The wearer of a powered exoskeleton needs a stop button and a level knob on the hip belt. This is the housing for both.

Datum: the middle of the open side, where a back closes it; x along the belt, z outward.
- The back is 76 × 40 with corners of 6. It has M3 threaded inserts, 5 deep, at x = ±32, y = ±14.5. The belt lies behind it, so screws come from outside.
- Stop button: 16 mm thread, 30 mm head reaching 27 mm above the mounting face, contact block 20 mm square reaching 28 mm behind the mounting face.
- Level control: M7 bush 7 mm long with a 2.5 mm nut, body 16.5 mm across, locating tab of 2.4 × 0.9 mm, 7.8 mm from its axis, 15 mm knob reaching 22 mm above the body's seat.
- One 4.6 mm cable leaves toward −x through an M12 gland, whose inner nut is 18 across flats and 6 thick.
- The button is hit in haste; the knob must not be turned by accident.
- Dust, sweat and knocks.
- 5 a year, no tooling.

Five boxes a year with bosses and holes on two faces suit powder printing, and PA12 is tough enough for knocks. The box is 76 × 40 like its back, with walls of 2.5 mm and a top of 2 mm, thin enough for the level control's short bush and nut.

The contact block sets the height: it reaches 28 mm in, so 32 mm leaves 4 mm above the back. The stop sits at x = −14 and the knob at x = 21. That leaves 12.5 mm between head and knob, which alone does not keep a hand that hits one off the other: a palm is some 85 mm wide, and the knob stands 20 mm above the top. So the top has a rib on each side of the knob, at x = 9.5 and x = 32.5, each 3 mm thick, 21 mm high and 16 mm long, centred on y = 0. They end 1 mm above the knob, so that a palm comes to rest on them, and their edges are rounded for it. The ribs clear the knob by 2.5 mm, leave it open to finger and thumb from the long sides, and end 6 mm below the top of the stop's head, which can still be hit. A 3 mm hole takes the locating tab. It goes right through the top, and neither the tab nor the knob closes it, so sweat and dust could get in: it is filled with neutral-cure silicone once the level control's nut is tight, before the knob goes on.

The cable hole, 12.3 mm, is in the end wall at z = 14. Its nut ends 5.5 mm short of the contact block.

Four 8 mm columns run the full depth and carry a blow on the top into the back. Their screw heads sink 6.5 mm, so M3 × 30 screws reach 4.5 mm into the inserts.

The part in CadQuery (millimetres):

```python
"""Control pod. Open toward its back, which closes it."""

import cadquery as cq

SIDES = (1, -1)
CLEAR = {2.5: 2.9, 3: 3.4, 4: 4.5, 5: 5.5, 6: 6.6}
POD, POD_WALL, POD_TOP, POD_R = (76, 40, 32), 2.5, 2, 6
POD_SCREWS, POD_BOSS_D, POD_SCREW_SEAT = (32, 14.5), 8, (6, 6.5)  # the counterbore's diameter and depth
STOP_X, LEVEL_X, LEVEL_TAB, GLAND_Z = -14, 21, 7.8, 14
STOP_HOLE, LEVEL_HOLE, GLAND_HOLE = 16.2, 7.3, 12.3
LEVEL_RIB, LEVEL_RIB_AT = (3, 16, 21), 11.5  # the knob's guard ribs: thickness, length and height; from the knob's axis
ON_BASE = (True, True, False)

POD_EYES = [(sx * POD_SCREWS[0], sy * POD_SCREWS[1]) for sx in SIDES for sy in SIDES]

length, width, height = POD
cavity = (
    cq.Workplane("XY")
    .box(length - 2 * POD_WALL, width - 2 * POD_WALL, height - POD_TOP, centered=ON_BASE)
    .edges("|Z")
    .fillet(POD_R - POD_WALL)
)
bosses = cq.Workplane("XY").pushPoints(POD_EYES).circle(POD_BOSS_D / 2).extrude(height - POD_TOP)
gland = (
    cq.Workplane("YZ", origin=(-length / 2, 0, GLAND_Z))
    .circle(GLAND_HOLE / 2)
    .extrude(POD_WALL)
)

# ribs that keep a hand off the level knob
ribs = (
    cq.Workplane("XY", origin=(0, 0, height))
    .pushPoints([(LEVEL_X + s * LEVEL_RIB_AT, 0) for s in SIDES])
    .rect(*LEVEL_RIB[:2])
    .extrude(LEVEL_RIB[2])
    .edges("|Z")
    .fillet(1.4)
    .faces(">Z")
    .edges()
    .fillet(0.6)
)

pod = (
    cq.Workplane("XY")
    .box(length, width, height, centered=ON_BASE)
    .edges("|Z")
    .fillet(POD_R)
    .faces(">Z")
    .edges()
    .fillet(POD_TOP)
    .cut(cavity)
    .union(bosses)
    .faces(">Z")
    .workplane(origin=(0, 0, height))
    .pushPoints(POD_EYES)
    .cboreHole(CLEAR[3], *POD_SCREW_SEAT)
)
for at, d in (((STOP_X, 0), STOP_HOLE), ((LEVEL_X, 0), LEVEL_HOLE), ((LEVEL_X, LEVEL_TAB), 3)):  # silicone seals the tab's hole
    pod = pod.faces(">Z").workplane(origin=(0, 0, height)).pushPoints([at]).hole(d, POD_TOP)
pod = pod.cut(gland).union(ribs)

result = pod
```
